A satellite and radio antenna in the head of a small mast needs a conducting surface beneath it, at least 40 mm long. Positions run aft from the mast's stem axis. The head's hollow follows a 12.5 mm radius centred at 10 mm and a 6.5 mm radius centred at 65 mm, joined by straight sides. Two side ledges, 2 mm wide, carry the part 2.6 mm above the floor, and 1.6 mm leads run below it. The antenna, 18 x 14 mm, is centred at 30 mm; its 6 x 4 mm feed hangs down 1.8 mm off the centreline. A compass ends at 6.5 mm and a strobe begins at 54 mm. Everything is then cast in epoxy. Ten are needed a year.

The part must conduct, must not disturb the compass and must lie flat until the epoxy sets. Brass does all three. Radio currents stay in the outer few micrometres, so the 0.5 mm thickness is for handling only.

It is a flat laser-cut blank, 44 mm long, from 8 to 52 mm. That uses nearly all the room and leaves 1.5 mm to the compass and 2 mm to the strobe. The sides follow the hollow's taper with 0.3 mm of play, from about 24 mm wide at the front to 15 mm at the rear. Each edge rests on 1.7 mm of ledge.

A window of 6.3 x 4.3 mm passes the feed, 1.8 mm off centre. The leads can then stay under the metal, and none crosses the antenna's view of the sky.

CAD program (build123d, mm):

```python
"""Ground plane."""

import math
from build123d import *

PRINT_PLAY = 0.3  # at each side of the outline; in all on the window's length and width


def sin(degrees):
    return math.sin(math.radians(degrees))


def cos(degrees):
    return math.cos(math.radians(degrees))


FOOT_W = 34
HEAD_NOSE = (10, 15)
HEAD_TAIL = (65, 9)
HEAD_WALL = 2.5
ANTENNA_X = 30
GROUND_FROM = 8
GROUND_TO = 52
GROUND_T = 0.5
FEED_Y = 1.8
FEED_SIZE = (6, 4, 2.9)
CUT = Mode.SUBTRACT


def head_plan(z, inset=0):
    (x0, r0), (x1, r1) = HEAD_NOSE, HEAD_TAIL
    lean = math.degrees(math.asin((r0 - r1) / (x1 - x0)))
    a, b = [(x + (r - inset) * sin(lean), (r - inset) * cos(lean)) for x, r in (HEAD_NOSE, HEAD_TAIL)]
    with BuildSketch(Plane.XY.offset(z)) as sketch:
        with BuildLine():
            ThreePointArc(a, (x0 - r0 + inset, 0), (a[0], -a[1]))
            Line((a[0], -a[1]), (b[0], -b[1]))
            ThreePointArc((b[0], -b[1]), (x1 + r1 - inset, 0), b)
            Line(b, a)
        make_face()
    return sketch.sketch


def ground_plan(inset, over=0):
    """The length of the head that the ground plane covers."""
    with BuildSketch() as sketch:
        add(head_plan(0, inset))
        with Locations(((GROUND_FROM + GROUND_TO) / 2, 0)):
            Rectangle(GROUND_TO - GROUND_FROM + 2 * over, FOOT_W, mode=Mode.INTERSECT)
    return sketch.sketch


def ground_blank():
    with BuildSketch() as sketch:
        add(ground_plan(HEAD_WALL + PRINT_PLAY))
        with Locations((ANTENNA_X, FEED_Y)):
            Rectangle(FEED_SIZE[0] + PRINT_PLAY, FEED_SIZE[1] + PRINT_PLAY, mode=CUT)
    return sketch.sketch


with BuildPart() as plane:
    extrude(ground_blank(), GROUND_T)

result = plane.part
```
